This part holds the hinge on which a carrier vehicle's sprung drive wheel rocks, by about 3 degrees each way.

Datum is the hinge axis, which runs across the vehicle. The seat is a steel plate 27 mm below it, with M6 threads 42 mm ahead and behind, 22.5 mm to either side of the middle. Two 6 mm dowels stand up from it on the middle line, 40 mm ahead and behind.

The rocking arm is 30 mm wide where it meets the hinge. Its underside is 16 mm below the axis, and the arm runs on rearward. A 16 mm pin, 58 mm long, is fixed in the arm. It turns in two flanged bushes, 18 mm outside and 12 mm long, with flanges 24 mm across and 1 mm thick against the arm.

In a laden skid one bush takes about 1.5 kN, and 300 N pushes sideways. Make 600 a year.

The arm wants support on both sides, so the block is a fork, milled from 6061. At 600 a year a block of bar stock and three set-ups cost less trouble than a casting that still needs boring.

The slot is 32.3 mm wide: the arm, two flanges and 0.3 mm of end play. Its floor lies 21 mm below the axis, 5 mm under the arm, and the arm dips by under 3 mm at the block's rear end. That leaves two cheeks of 12.85 mm, which take the 12 mm bushes. Both bush seats are bored in one set-up while the block is still solid, so they are in line. The bushes go in from the slot, so both seats have a chamfer of 1.7 mm x 45 degrees on that side. A sharp edge there would meet the radius under the flange, hold it off the cheek and eat up the 0.3 mm of end play. That radius can be 1.5 mm, and a chamfer of 1 mm could still hold each flange off by 1.5 - 1 = 0.5 mm, as the bush fits its seat tightly. The boring set-up cuts the chamfers as V grooves, whose inner halves go when the slot is milled. Each flange keeps a ring 1.3 mm wide to bear on, at 300 / 93 = 3 MPa.

Sideways, 300 N bends one cheek by 300 x 21 = 6,300 N mm, or 8 MPa at most, counting only the boss's 28 mm width. The bush carries 1,500 / (16 x 12) = 8 MPa, and presses on the 9.3 mm of seat behind the chamfer with 1,500 / (18 x 9.3) = 9 MPa.

The foot is 104 mm long and 17 mm high under the screws. The dowel holes have 0.1 mm of play, so the block drops on easily. Fillets of 9 mm join boss and foot.

CAD program (CadQuery, mm):

```python
"""Pivot block. A fork whose two bush seats are reamed in line."""

import cadquery as cq

SIDES = (-1, 1)
CLEAR = {3: 3.4, 4: 4.5, 5: 5.5, 6: 6.6, 8: 9}  # clearance holes to ISO 273
LEAD_IN = 0.5
SKIRT_Z = 30
PAN_T = 3
FLOOR_Z = SKIRT_Z + PAN_T
CARRIER_W = 58
PIVOT_Z = 68
NOSE_W = 30
CARRIER_FILLET = 9
BUSH_D = 18
BUSH_CHAMFER = 1.7  # on the slot's side, clears the radius under the bush's flange
BUSH_FLANGE_T = 1
BUSH_END_PLAY = 0.3
BLOCK_HALF, BLOCK_FOOT, BLOCK_BASE, BOSS_R, BLOCK_GAP = 52, 17, 6, 14, NOSE_W + 2 * BUSH_FLANGE_T + BUSH_END_PLAY
BLOCK_SCREWS = [(u * 42, v * 22.5) for u in SIDES for v in SIDES]
BLOCK_DOWELS = [(-40, 0), (40, 0)]
DOWEL_D = 6
DOWEL_PLAY = 0.1
MODULE_T = 8
MODULE_Z = FLOOR_Z + MODULE_T

BLOCK_V = MODULE_Z - PIVOT_Z


def block_outline():
    """The pivot block from the side, about the pivot."""
    shoulder = BLOCK_V + BLOCK_FOOT
    return (
        cq.Workplane("XY")
        .moveTo(-BLOCK_HALF, BLOCK_V)
        .lineTo(BLOCK_HALF, BLOCK_V)
        .lineTo(BLOCK_HALF, shoulder)
        .lineTo(BOSS_R + CARRIER_FILLET, shoulder)
        .tangentArcPoint((-CARRIER_FILLET, CARRIER_FILLET))
        .lineTo(BOSS_R, 0)
        .threePointArc((0, BOSS_R), (-BOSS_R, 0))
        .lineTo(-BOSS_R, shoulder + CARRIER_FILLET)
        .tangentArcPoint((-CARRIER_FILLET, -CARRIER_FILLET))
        .lineTo(-BLOCK_HALF, shoulder)
        .close()
    )


block = block_outline().extrude(CARRIER_W / 2, both=True)

for s in SIDES:
    side = cq.Plane(origin=(0, 0, s * CARRIER_W / 2), xDir=(1, 0, 0), normal=(0, 0, s))
    block = block.copyWorkplane(cq.Workplane(side)).cskHole(BUSH_D, BUSH_D + 2 * LEAD_IN, 90)

slot = cq.Workplane("XY", origin=(0, BLOCK_V + BLOCK_BASE, 0)).box(
    3 * BLOCK_HALF, 2 * BLOCK_HALF, BLOCK_GAP, centered=(True, False, True)
)
block = block.cut(slot)

reach = BUSH_D / 2 + 1
block = block.edges(
    cq.selectors.BoxSelector(
        (-reach, -reach, -BLOCK_GAP / 2 - 1), (reach, reach, BLOCK_GAP / 2 + 1), boundingbox=True
    )
).chamfer(BUSH_CHAMFER)

underside = cq.Workplane("XZ", origin=(0, BLOCK_V, 0))
for holes, d in ((BLOCK_SCREWS, CLEAR[6]), (BLOCK_DOWELS, DOWEL_D + DOWEL_PLAY)):
    block = block.copyWorkplane(underside).pushPoints(holes).hole(d)

result = block
```
